Needed: the metal core of a driven wheel for a small welding carriage. A rubber tyre is moulded onto it later.

All distances run outward from the wheel's inner face.
- Finished wheel: 54 mm across and 19 wide, with at least 5 of rubber.
- Axle: 10 mm, with a 3 x 3 x 8 key that starts at 0.6 and stands 1.2 proud.
- A 15 mm spacer bears on the inner face. The outer seat for washer and nut must be at 10.
- Washer (15 across, 2 thick) and M6 lock nut may stand out past the tyre by 2 at most. Leave room for a socket.
- Load: 93 N on the wheel; 9 N m if it jams at the motor's limit.
- The tyre must not creep sideways.
- Dust and warm plate. 4,800 a year.

The hub is turned from free-cutting steel bar, which suits 4,800 round pieces a year, then the keyway is broached.

Its rim is 43 mm across, which leaves 5.5 mm of rubber. Two grooves, 3 wide and 1.5 deep, fill with rubber in the mould and lock the tyre sideways. The 7 mm of rim between them is knurled on the lathe, so that the tyre cannot turn on the hub; the program leaves this land plain, so the drawing must call for the knurl.

The outer face is dished 9 mm deep. That puts the nut's seat at 10 mm and leaves 9 mm for washer and nut. A lock nut 8 mm high stands out by 1 mm. The dish has a flat floor of 22 mm and opens at 45 degrees for a socket. Under the outer groove it still leaves 2.1 mm of steel at the thinnest place.

The keyway is 3 wide and 1.4 deep, through the 10 mm seat. At 9 N m the key pushes with 1,800 N on about 5 x 1.2 mm of flank, or 300 MPa. That is high, but it occurs only in a jam, and friction under the nut takes a share.

The part in FreeCAD (millimetres):

```python
"""Hub."""

import FreeCAD as App
import Part
from FreeCAD import Vector

AXLE_D = 10
WHEEL_W = 19
HUB_D = 43
HUB_DISH = 9
RIM_GROOVE_D, RIM_GROOVES = 40, [(3, 6), (13, 16)]  # the tyre is moulded into these and into a knurl between them, which is not drawn
KEYS = {8: (2, 1.2, 1), 10: (3, 1.8, 1.4)}
LEAD_IN = 0.3


def turn(profile):
    """Revolves (radius, z) corners about Z."""
    points = [Vector(r, 0, z) for r, z in profile]
    face = Part.Face(Part.makePolygon(points + points[:1]))
    return face.revolve(Vector(0, 0, 0), Vector(0, 0, 1), 360)


def block(x, y, z):
    """A box between the limits x, y and z."""
    return Part.makeBox(x[1] - x[0], y[1] - y[0], z[1] - z[0], Vector(x[0], y[0], z[0]))


def undercut(d, z0, z1, before, after):
    """Corners of a groove of diameter d, from a radius before it to one after it."""
    return [(before, z0), (d / 2, z0), (d / 2, z1), (after, z1)]


def keyway(bore, length):
    width, _, depth = KEYS[bore]
    return block((0, bore / 2 + depth), (-width / 2, width / 2), (0, length))


HUB_SEAT = WHEEL_W - HUB_DISH
HUB_RIM = [(HUB_D / 2, 0), *[c for groove in RIM_GROOVES for c in undercut(RIM_GROOVE_D, *groove, HUB_D / 2, HUB_D / 2)], (HUB_D / 2, WHEEL_W)]
HUB_PROFILE = [(AXLE_D / 2 + LEAD_IN, 0), *HUB_RIM, (HUB_D / 2 - 1.5, WHEEL_W), (11, HUB_SEAT),
               (AXLE_D / 2 + LEAD_IN, HUB_SEAT), (AXLE_D / 2, HUB_SEAT - LEAD_IN), (AXLE_D / 2, LEAD_IN)]

hub = turn(HUB_PROFILE).cut(keyway(AXLE_D, HUB_SEAT))

result = hub
Part.show(result)
```
